A drive's plug has power contacts at 1.27 mm pitch on a plastic tongue, and this is the kind that must touch after the grounds when the drive is pushed into a live server. Measured from the front of the plug's 1.7 mm thick wall, its tip lies 3.9 mm ahead, and its solder pad on the circuit board runs from 3.9 to 6.2 mm behind; the pad faces the tongue's side and is 1.19 mm above the contact face, which is 0.84 mm wide by the standard and flush with the tongue. It carries 1.5 A, the server's spring contacts must not catch on its leading edge, and seven in each drive make 14,000,000 a year.

The current sets the section. In brass C260, 0.5 mm thick with a 0.8 mm wide tail, 1.5 A makes 3.75 A/mm²; half the thickness would double that. A progressive die stamps and bends it, and it is gold-plated for the contact.

The tip narrows to 70% of the width and dives 15° into the tongue, so that a spring contact rides up on the flat face and never meets an edge. The bend's inside radius is one thickness.

In the wall, barbs stand out 0.04 mm on each side and bite into the plastic. Behind it a 45° joggle, with 0.75 mm inside radii, climbs to the board and leaves 2 mm of flat tail to solder.

The model, in OpenSCAD:

```openscad
// Short blade, drawn in its place in the drive, board up: the front of the plug's wall is at y = 4.6, the contact face at z = 11.915, and the tip points to -y.

$fn = 96;

HEIGHT = 14.8;
MOUNT_Y = [14, 90.6];
BOARD_Z = 13.1;
BOARD_FRONT = 6.4;
TONGUE_Z = HEIGHT - 3.5;
TONGUE_T = 1.23;
PLUG_WALL = MOUNT_Y[0] - 9.4;
PLUG_BACK = BOARD_FRONT - 0.1;
BLADE_W = 0.84;
BARB = 0.04;
POWER_T = 0.5;
SHORT_TIP = PLUG_WALL - 3.9;
JOGGLE_Y = 6.6;
JOGGLE_R = 0.75;
JOGGLE_ANGLE = 45;
TAIL_Y = 10.6;
TOE_SHARE = 0.7;
TOE_ANGLE = 15;
TOE_L = 0.55;
POWER_BLADE = [BLADE_W, 0.8, POWER_T, TONGUE_Z + TONGUE_T / 2 - POWER_T];
eps = 0.01;

function reversed(points) = [for (i = [len(points) - 1 : -1 : 0]) points[i]];

// A closed row of corners from its +x half.
function mirrored(half) = concat(half, [for (p = reversed(half)) [-p.x, p.y]]);

// Points of an arc, both ends included.
function arc(centre, r, from, to) =
    let (steps = ceil($fn * abs(to - from) / 360))
    [for (i = [0 : steps])
        let (a = from + (to - from) * i / steps)
        centre + r * [cos(a), sin(a)]];

function blade_nose(width, tip) = [
    [TOE_SHARE * width / 2, tip],
    [TOE_SHARE * width / 2, tip + 0.6],
    [width / 2, tip + 0.8]
];

// Straight length of the step that takes a blade at level z up to the board.
function joggle(thickness, z) =
    let (
        rise = BOARD_Z - thickness - z,
        radius = JOGGLE_R + thickness / 2
    )
    (rise - 2 * radius * (1 - cos(JOGGLE_ANGLE))) / sin(JOGGLE_ANGLE);

function blade_outline(width, tail, tip, end) = mirrored(concat(
    blade_nose(width, tip),
    [
        [width / 2, PLUG_WALL + 0.2],
        [width / 2 + BARB, PLUG_BACK - 0.4],
        [width / 2 + BARB, PLUG_BACK - 0.2],
        [tail / 2, PLUG_BACK + 0.2],
        [tail / 2, end]
    ]
));

function toe_run(thickness) = 2 * thickness * sin(TOE_ANGLE) + TOE_L * cos(TOE_ANGLE);

// Points [y, z] from toe to tail, at an offset above the middle of the sheet.
function blade_side(tip, thickness, z, offset) =
    let (
        straight = joggle(thickness, z),
        radius = JOGGLE_R + thickness / 2,
        middle = z + thickness / 2,
        start = tip + toe_run(thickness),
        over_y = JOGGLE_Y + 2 * radius * sin(JOGGLE_ANGLE) + straight * cos(JOGGLE_ANGLE),
        over_z = BOARD_Z - thickness / 2,
        toe = arc([start, middle - 1.5 * thickness], 1.5 * thickness + offset, 90 + TOE_ANGLE, 90)
    )
    concat(
        [toe[0] - TOE_L * [cos(TOE_ANGLE), sin(TOE_ANGLE)]],
        toe,
        arc([JOGGLE_Y, middle + radius], radius - offset, -90, JOGGLE_ANGLE - 90),
        arc([over_y, over_z - radius], radius + offset, 90 + JOGGLE_ANGLE, 90),
        [[TAIL_Y, over_z + offset]]
    );

module blade(tip, width, tail, thickness, z) {
    top = blade_side(tip, thickness, z, thickness / 2);
    bottom = blade_side(tip, thickness, z, -thickness / 2);

    intersection() {
        rotate([90, 0, 90])
            linear_extrude(2 * width, center = true)
                polygon(concat(top, reversed(bottom)));
        linear_extrude(HEIGHT)
            polygon(blade_outline(width, tail, tip - 0.01, TAIL_Y + eps));
    }
}

blade(SHORT_TIP, POWER_BLADE[0], POWER_BLADE[1], POWER_BLADE[2], POWER_BLADE[3]);
```
